- Closes one side of the gap between two deck plates on a spraying drone, against splash and dust.
- Datum: midway between two posts, on their outer faces; x along the side, y up, z outward, mm.
- Posts: 10 mm square, at x = ±120, with a tapped M4 hole at y = 0.
- Plates: outer faces at y = ±26, edges 0.5 behind the datum. Their straight edge runs to x = ±158, then turns away at 45°.
- Post screws: M3 button heads on both plates, 5.7 mm across, centred at x = ±120, z = -5; their tops are at y = ±27.65.
- Beams: 40 mm square, centred on y = 0, run out between the plates at 45° past both ends of the side. Their near faces pass x = ±173.7 at z = -8 and ±183.7 at z = 2.
- A canopy hangs in front of the top edge: inner face at z = 7, rim at y = 27.
- Loads: hose jet, rotor wash and handling only.
- Strong sun, pesticide, daily washing. It should be easy to see in a field.
- 600 a year.

There is hardly any load, so I want a light shell that takes sun and water. ASA keeps its colour outdoors, and orange shows up in a crop. At 600 a year, vacuum forming from sheet needs only a simple tool; an injection mould would cost far more for such a plain shape.

The panel is a shallow tray, 344 x 61 mm on its face and 10 deep, in 2 mm skin. Its back lies on the posts, so the face stands 2 mm out and stays 5 mm behind the canopy. The rim reaches 8 mm behind the post faces and wraps over both plate edges, so a jet can't strike straight in. Its ends, at x = ±172.7, pass the beams by only 0.7 mm, so centre the panel before tightening its screws.

The walls open by 4° to leave the tool, the face edge is rounded by 5 mm, and the corners have 9 mm radii, so the sheet doesn't thin too much there. Two 5 mm holes at x = ±120 give the M4 screws some room for trimming errors.

The part in CadQuery (millimetres):

```python
"""Skirt panel. Its face lies on z = 0, which is 2 mm outside the brief's datum."""

import cadquery as cq

POST_X = 120
SKIN = 2
PANEL_L, PANEL_H, PANEL_DEEP, PANEL_DRAFT, PANEL_CORNER, PANEL_EDGE = 344, 61, 10, 4, 9, 5


def panel_body(inset, deep):
    """A shallow tray whose face lies on z = 0."""
    outline = (
        cq.Sketch()
        .rect(PANEL_L - 2 * inset, PANEL_H - 2 * inset)
        .vertices()
        .fillet(PANEL_CORNER - inset)
    )
    return (
        cq.Workplane("XY", origin=(0, 0, -inset))
        .placeSketch(outline)
        .extrude(inset - deep, taper=-PANEL_DRAFT)
        .faces(">Z")
        .edges()
        .fillet(PANEL_EDGE - inset)
    )


PANEL_HOLES = [(x, 0) for x in (-POST_X, POST_X)]

panel = (
    panel_body(0, PANEL_DEEP)
    .cut(panel_body(SKIN, PANEL_DEEP + 1))
    .faces(">Z")
    .workplane(origin=(0, 0, 0))
    .pushPoints(PANEL_HOLES)
    .hole(5)
)

result = panel
```
